Beside a pool cleaner's hand well is a hollow through which the pump, behind it, would draw water past the filter. Block it, and add a little lift: displace at most 90 cm3. Suction can reach about 3.6 kPa.

Datum: x from the centre plane, y rearward, z from the ground, in mm.
- Below: a rim at z 128, open inside down to a deck at z 94. The gap to plug there runs from x 74 to 98 at y -175 and to 108 at y -163. Below z 107 its outer wall flares, to x 114 and 123 at the deck. Inboard, the gap runs on to the centre plane under the well, whose underside is at z 114.
- A post at (98, -147), 15.2 across at z 128, narrowing 1 degree a side.
- Inboard: an oval well, 152.6 x 52.6 at z 242, centred on (0, -166), narrowing downward 1.5 degrees a side. Its flange reaches x 74, y -170, at z 171 to 175.
- Outside: a 2.8 shell just within these (x, z) points. y -174: (113, 153), (109, 179), (94, 201). y -152: (127, 153), (121, 184), (103, 211). y -128: (137, 153), (131, 186), (111, 216).
- 40,000 yearly, under water.

The piece must fill an awkward hollow but displace little, so I give it an L section instead of a full block. A base 14 thick lies on the rim, and a front wall 13 to 15 thick rises from it to the shell. With the foot and the strip below, they displace an estimated 86 cm3.

Closed-cell foam doesn't soak up water, and foaming it in a shut mould gives the curved outside directly. That face stays 0.5 from the shell and the inboard face 0.2 from the well, so neither face rubs and only thin leaks remain along them. A pocket clears the well's flange.

A foot reaches 34 down inside the rim to the deck and plugs the gap there. With an upright outer face, from x 95.5 to 105, it would stop about 3 short of the outer wall, and up to 19 short at the deck. So that face lies at x 99 at y -175 and 109 at y -163, and flares below z 107 to 116 and 125 at the deck. That is up to 2 past the wall at the rim and at the deck, so that the foam presses on it there. Between them the wall bulges, and near z 97 the foam stops up to about 0.7 short, which leaves a thin leak. The foot is squeezed by up to 43% as it leaves its mould and as it passes the rim. Water would still pass inboard of the foot, through the gap 20 high under the well. So a strip 4 thick runs from the foot to 0.3 past the centre plane, where it presses on its mirror image from the right float; it is 21 high, so that the well, which goes in later, presses it shut. It lies from y -171 to -167, because the brush's support comes up through the deck at the centre plane: its tenon ends at y -171.3, and its rear clip starts at y -165.5 and springs forward by 0.9. The flared foot takes about 3 cm3 more than an upright one and the strip 6, which makes 86 of the 90 allowed. The hole for the post is 14.4 at the base against 15.2, so the foam grips it without a fastener. Whether the tall wall or the thin strip sways under suction needs a test in water.

CAD program (FreeCAD, mm):

```python
"""Left cheek float."""

import FreeCAD as App
import Part
from FreeCAD import Vector
from math import hypot, radians, tan

DRAFT = 1
RIB_DRAFT = 0.6
WALL = 3
TUB_HALF = 145
HOOD_Z = 91
DECK_Z = HOOD_Z + WALL
TOWERS = [(98, -147), (-98, -147)]
TOWER_D = 16.4
NOSE_END = -122
NOSE_ROWS = [(HOOD_Z, -212, 77, (116, -178), (137, -146), 144), (DECK_Z, -212, 77, (116, -178), (137, -146), 144), (98, -211.6, 77, (115.7, -177.7), (136.6, -146), 143.6),
             (108, -196, 78, (104, -174), (123, -146), 133.5), (128, -195, 77.5, (103.3, -173.3), (122.1, -146), 132.6)]
SKIN, CREASE_Z, CREASE_STEP, SKIRT_Z = 2.8, 153, 1, 100
SHELL_ROWS = [
    (-205, 79, (77, 167), (70, 175), (52, 177), 178),
    (-192, 97, (94, 173), (84, 187), (58, 194), 196),
    (-174, 113, (109, 179), (94, 201), (64, 214), 217),
    (-152, 127, (121, 184), (103, 211), (68, 229), 234),
    (-128, 137, (131, 186), (111, 216), (72, 236), 242),
    (-104, 141, (136, 187), (114, 217), (76, 238), 244),
    (-82, 151, (147, 186), (120, 212), (80, 237), 243.5),
    (-60, 179, (176, 188), (128, 197), (88, 236), 242),
    (-32, 184, (181, 190), (132, 192), (92, 233), 239),
    (5, 184, (181, 188), (132, 189), (94, 227), 234),
    (48, 183, (180, 185), (132, 186), (94, 220), 226),
    (92, 181, (178, 182), (131, 183), (94, 211), 217),
    (132, 178, (175, 178), (129, 179), (92, 201), 206),
    (166, 173, (170, 174), (125, 175), (90, 190), 195),
    (192, 162, (159, 170), (118, 172), (85, 180), 183),
    (210, 143, (140, 166), (106, 168), (76, 171), 173),
    (222, 116, (114, 162), (90, 164), (64, 165), 166),
]
WELL_Y = -166
WELL = (147, 47)
WELL_TOP = 242
WELL_DRAFT = 1.5
GRIP_Z = 171
GRIP_FLANGE = [(74, -170), (72.5, -184), (60, -196.6)]
CHEEK_FLOAT_FROM, CHEEK_FLOAT_TO, CHEEK_FLOAT_TOP, CHEEK_FLOAT_WALL = (66, -175.6), -122.5, 208, 14
CHEEK_FLOAT_FOOT = [(DECK_Z, 116, 125), (107, 99, 109), (NOSE_ROWS[-1][0], 99, 109)]  # z, and x of the outer face at its front and rear: up to 2 past the wall at rim and deck, to press on it there
CHEEK_FLOAT_STRIP = (-171, -167, 21)  # from y, to y, height: between the tenon and the rear clip of the brush's support, and squeezed by the well


def polygon(points):
    """A closed outline."""
    return Part.makePolygon([*points, points[0]])


def lean(high, draft=DRAFT):
    """How far a drafted face moves in over that height."""
    return high * tan(radians(draft))


def drafted(x0, x1, y0, y1, z0, z1, draft=RIB_DRAFT):
    """A block that has its full size at z0 and narrows toward z1."""
    outlines = []
    for z, i in ((z0, 0), (z1, lean(abs(z1 - z0), draft))):
        outlines.append(polygon([Vector(x0 + i, y0 + i, z), Vector(x1 - i, y0 + i, z), Vector(x1 - i, y1 - i, z), Vector(x0 + i, y1 - i, z)]))
    return Part.makeLoft(outlines, True, True)


def smoothed(points):
    """Two points to each span of the smooth curve that runs inside a chain of points, from its first to its last."""
    chain = [points[0] * 2 - points[1], *points, points[-1] * 2 - points[-2]]
    out = []
    for a, b, c, d in zip(chain, chain[1:], chain[2:], chain[3:]):
        out += [(a + b * 4 + c) / 6, (a + (b + c) * 23 + d) / 48]
    return [*out, points[-1]]


def skin_net():
    """The shell's surface above the crease, as points across each section."""
    sections = []
    for y, half, shoulder, valley, roof, crown in SHELL_ROWS:
        side = [(half, CREASE_Z), shoulder, valley, roof, (roof[0] * 0.4, crown)]
        sections.append(smoothed([Vector(x, y, z) for x, z in side] + [Vector(-x, y, z) for x, z in side[::-1]]))
    return list(zip(*(smoothed(list(line)) for line in zip(*sections))))


def skin(depth=0):
    """The solid that the shell's surface encloses, at that depth under it."""
    net, wires = skin_net(), []
    for k, row in enumerate(net):
        before, after, points = net[max(k - 1, 0)], net[min(k + 1, len(net) - 1)], []
        for i, point in enumerate(row):
            at_crease = i in (0, len(row) - 1)
            tangent = Vector(0, 0, 1 if i == 0 else -1) if at_crease else (row[i + 1] - row[i - 1]).normalize()
            out, along = Vector(tangent.z, 0, -tangent.x), after[i] - before[i]
            steep = hypot(1, along.dot(out) / along.y)
            points.append(point - out * (depth * steep))
            if i == 0:
                ledge = points[0].x + CREASE_STEP * steep
                skirt = [(ledge, CREASE_Z - 2 * CREASE_STEP), (ledge + lean(CREASE_Z - SKIRT_Z) * steep, SKIRT_Z - depth)]
        y = row[0].y
        corners = [points[-1], *(Vector(-x, y, z) for x, z in skirt), *(Vector(x, y, z) for x, z in skirt[::-1]), points[0]]
        roof = Part.BSplineCurve()
        roof.interpolate(Points=points, Parameters=[float(i) for i in range(len(points))])
        wires.append(Part.Wire([roof.toShape(), *Part.makePolygon(corners).Edges]))
    return Part.makeLoft(wires, True, False, False, 8)


def make_left_cheek_float():
    """Closed-cell foam on a post. Its wall, its foot and its strip plug the hollow, so that the pump draws through the filter; more of it would lift the nose off the floor"""
    (x, y), seat, wall = CHEEK_FLOAT_FROM, NOSE_ROWS[-1][0], CHEEK_FLOAT_WALL
    foam = drafted(x, TUB_HALF, y, CHEEK_FLOAT_TO, seat, CHEEK_FLOAT_TOP)
    hollow = polygon([
        Vector(0, y + wall + lean(CHEEK_FLOAT_TOP - seat), seat + wall),
        Vector(0, NOSE_END + 5, seat + wall),
        Vector(0, NOSE_END + 5, CHEEK_FLOAT_TOP),
        Vector(0, y + wall, CHEEK_FLOAT_TOP),
    ])
    foam = foam.cut(Part.Face(hollow).extrude(Vector(TUB_HALF, 0, 0)))
    foam = foam.common(skin(SKIN + 0.5))

    foot = []
    for z, front, rear in CHEEK_FLOAT_FOOT:
        slim = lean(seat - z, RIB_DRAFT)
        foot.append(polygon([Vector(73.8 + slim, y + 0.4 + slim, z), Vector(front, y + 0.4 + slim, z), Vector(rear, y + 13 - slim, z), Vector(73.8 + slim, y + 13 - slim, z)]))
    foam = foam.fuse(Part.makeLoft(foot, True, True)).removeSplitter()

    y0, y1, high = CHEEK_FLOAT_STRIP
    strip = drafted(-0.3, 76, y0, y1, DECK_Z + high, DECK_Z)  # presses on its mirror image at the centre plane
    foam = foam.fuse(strip).removeSplitter()

    # only the round end of the well reaches the foam
    well_r, well_deep = WELL[1] / 2 + SKIN + 0.2, WELL_TOP - seat
    well = Part.makeCone(well_r, well_r - lean(well_deep, WELL_DRAFT), well_deep, Vector((WELL[0] - WELL[1]) / 2, WELL_Y, WELL_TOP), Vector(0, 0, -1))
    foam = foam.cut(well)

    grip_x, grip_y = GRIP_FLANGE[0][0] + 0.5, GRIP_FLANGE[0][1] - 9.5
    foam = foam.cut(drafted(-grip_x, grip_x, grip_y - 10, grip_y + 10, CHEEK_FLOAT_TOP, GRIP_Z - 0.5))

    tower_r, tower_high = TOWER_D / 2 - lean(seat - DECK_Z) - 0.4, CHEEK_FLOAT_TOP - seat
    foam = foam.cut(Part.makeCone(tower_r, tower_r - lean(tower_high), tower_high, Vector(*TOWERS[0], seat)))
    return foam.removeSplitter()


result = make_left_cheek_float()
Part.show(result)
```
